- Closes the front of the wiring bay under a wheeled training table; feet and bags knock against it indoors.
- Datum: floor, the table's middle plane, and the line of the slots it is fixed to.
- Two aluminium uprights, inner faces 530 mm apart. Each has a vertical 8 mm slot for M6 nuts in that face, at any height; screws go in from inside the bay.
- Rails below: top at 119 mm.
- A shelf in front ends 20 mm before the slot line; the panel stays behind it.
- Brackets lie on the uprights' inner faces from 670 mm upward, 3 mm thick. Their flanges reach 36 mm inward, with the underside at 752 mm.
- The bay should be covered as high as these allow.
- 2,000 a year.

A cover this large needs little strength but mustn't drum or dent, so it is 1.5 mm DC01 sheet, laser cut, bent and powder coated.

Both sides are flanged to the rear. The flanges stiffen the sheet and are screwed to the uprights; they measure 529 mm over their outer faces. Each is 29 mm deep with its 6.6 mm holes 17 mm behind the front face, so a screw head sits clear of the bend. That puts the face 3 mm behind the shelf's edge. Two holes a side, at 170 and 610 mm, hold it near foot and top.

That width leaves 1 mm of play between the uprights. The powder adds up to 0.2 mm over both flanges and bending can add 0.5 mm, so a panel of 530 mm could come out 0.7 mm too wide to go in. From 529 mm the widest comes out at 529.7 mm, which leaves 0.3 mm. The screws then draw the flanges out onto the uprights.

The panel starts at 120 mm, 1 mm over the rails. The flanges stop at 667 mm, 3 mm under the brackets. Above that only a flat strip goes on. It is 520 mm wide, which leaves 2 mm to each bracket, and ends at 747 mm, 5 mm under their flanges.

The model, in FreeCAD:

```python
"""Front panel. Its face is y = 0; the flanges point to the rear."""

import FreeCAD as App
import Part
from FreeCAD import Vector

CLEAR = {2.5: 2.9, 3: 3.4, 4: 4.5, 5: 5.5, 6: 6.6, 8: 9}
TOP_W = 610
TOP_T = 25
TOP_Z = 780
POST_W = 40
POST_Y = (60, 335)
SLOT_PITCH = 35
POST_X = (TOP_W - POST_W) / 2
RAIL_H = 30
RAIL_Z = 89
RAIL_TOP, UNDER_TOP = RAIL_Z + RAIL_H, TOP_Z - TOP_T
BRACKET_T = 3
BRACKET_H = 85
INSIDE_X = POST_X - POST_W / 2
BOLT_Y = (POST_Y[0] - SLOT_PITCH, POST_Y[0] + SLOT_PITCH, POST_Y[1] - SLOT_PITCH, POST_Y[1] + SLOT_PITCH)
PANEL_T, PANEL_Y, PANEL_FLANGE, PANEL_BOLT_Z = 1.5, 8, 29, (170, 610)
PANEL_PLAY = 0.5  # at each upright, for powder and bending; the screws draw the flanges out
PANEL_Z = (RAIL_TOP + 1, UNDER_TOP - BRACKET_H - 3, UNDER_TOP - BRACKET_T - 5)  # foot, top of the flanges, top


def rounded_block(x, y, radius):
    """A block from -x to x and from y to the flanges' rear edge, its upright front edges rounded."""
    block = Part.makeBox(2 * x, PANEL_FLANGE - y, PANEL_Z[1] - PANEL_Z[0], Vector(-x, y, PANEL_Z[0]))
    edges = [
        e for e in block.Edges
        if abs(e.CenterOfMass.y - y) < 1e-3 and abs(abs(e.CenterOfMass.x) - x) < 1e-3
    ]
    return block.makeFillet(radius, edges)


PANEL_TOP_W = 2 * (INSIDE_X - BRACKET_T - 2)

t = PANEL_T
x = INSIDE_X - PANEL_PLAY

# the sheet is bent at an inner radius of one thickness
panel = rounded_block(x, 0, 2 * t).cut(rounded_block(x - t, t, t))

top = Part.makeBox(PANEL_TOP_W, t, PANEL_Z[2] - PANEL_Z[1], Vector(-PANEL_TOP_W / 2, 0, PANEL_Z[1]))
panel = panel.fuse(top).removeSplitter()

for z in PANEL_BOLT_Z:
    hole = Part.makeCylinder(
        CLEAR[6] / 2, TOP_W, Vector(-TOP_W / 2, BOLT_Y[0] - PANEL_Y, z), Vector(1, 0, 0)
    )
    panel = panel.cut(hole)

result = panel
Part.show(result)
```
